A plastic cover closes the encoder at the back of a motor, and this gasket seals it to a flat aluminium shield against oil mist and splashes. The shield reaches 95 °C. The cover comes off when a lead is changed, and the gasket must come away with it. Make 20,000 a year.

The cover has a recess 0.8 mm deep inside its rim, and the rim itself meets the shield. From the motor axis, the recess's outer wall follows a 39.6 mm square, joined to a bar 25.6 mm in x by 56.2 in y, and a nose 23.2 mm wide reaching x = -28.1. It passes inside four screws, 2.3 mm from their centres, which lie at radius 25 at 63, 135, 225 and 297°. The land inside that wall is about 1.1 mm wide. At the cable outlet, in the middle of the nose's end, rim and wall are cut away for about 14 mm, and the land runs from x = -27.7 to -26.5. The screws are only M2, so closing force is scarce.

Oil and 95 °C call for FKM. A ring only 1.1 mm wide with this outline would be ragged if cut from sheet, and would lack its rounded edges, so it is pressed in a mould that parts at its flat face.

The gasket is 1 mm thick. The rim stops the cover when 0.8 mm is left, so the squeeze is 20% however hard the screws are turned.

M2 screws can't flatten a broad strip, so the side toward the shield is a bead: both edges are rounded at 0.35 mm, leaving 0.4 mm of flat to start the contact. The other side is flat for gluing to the cover, so the gasket stays with it.

The outline keeps 0.2 mm inside the recess's wall, which gives the squeezed rubber somewhere to go. Being as wide as the land, the gasket then hangs up to 0.2 mm over the land's inner edge, and at the cable outlet 0.2 mm over the outer one. The bead's flat begins 0.35 mm in from either edge, so it has land behind it all round. It passes inside the screws, so their holes need no seals of their own.

The part in CadQuery (millimetres):

```python
"""Cover gasket. Its flat back, at z = 0, is glued to the cover's land, and its bead bears on the shield."""

import math
import cadquery as cq

COVER_SQUARE, LOBE_W, LOBE_L = 41.4, 27.4, 58
COVER_COVE = 3
COVER_SCREW_R = 25
COVER_SCREW_ANGLES = (63, 135, 225, 297)
COVER_LAND_R = 2.3
COVER_LIP = 0.9
GASKET_T = 1
GASKET_W, GASKET_BEAD_R = 1.1, 0.35  # as wide as the cover's land
NOSE_ROOT = 29
NOSE_W = 25


def turn(x, y, angle):
    c, s = math.cos(math.radians(angle)), math.sin(math.radians(angle))
    return (x * c - y * s, x * s + y * c)


def bar(x, y, outer_r, centers=((0, 0),)):
    """Plates (x, y) as thick as the gasket, under z = 0, with rounded corners."""
    return cq.Workplane("XY").pushPoints(centers).rect(x, y).extrude(-GASKET_T).edges("|Z").fillet(outer_r)


def cross(bars, outer_r, inner_r):
    """Centred bars (x, y), a wide one and a long one, laid over each other, with outer and inner corners rounded."""
    wide, long = bars
    return (
        bar(*wide, outer_r)
        .union(bar(*long, outer_r))
        .edges("|Z")
        .filter(lambda e: abs(e.Center().x) < long[0] / 2 + 0.01 and abs(e.Center().y) < wide[1] / 2 + 0.01)
        .fillet(inner_r)
    )


COVER_SCREWS = [turn(COVER_SCREW_R, 0, a) for a in COVER_SCREW_ANGLES]


def cover_inside(inset, nose, boss_r):
    """The cover's outline set in, reaching to x = -nose, and drawn round the screws."""
    bosses = [(x + math.copysign(boss_r, x), y + math.copysign(boss_r, y)) for x, y in COVER_SCREWS]
    return (
        cross([(COVER_SQUARE - 2 * inset,) * 2, (LOBE_W - 2 * inset, LOBE_L - 2 * inset)], 1, COVER_COVE)
        .union(bar(nose, NOSE_W - 2 * inset, 1, [(-nose / 2, 0)]))
        .cut(bar(4 * boss_r, 4 * boss_r, boss_r, bosses))
    )


gasket = (
    cover_inside(COVER_LIP + 0.2, NOSE_ROOT - COVER_LIP - 0.2, COVER_LAND_R + 0.2)
    .faces(">Z")
    .wires()
    .toPending()
    .offset2D(-GASKET_W)
    .extrude(-GASKET_T, combine="cut")
    .faces("<Z")
    .edges()
    .fillet(GASKET_BEAD_R)
)

result = gasket
```
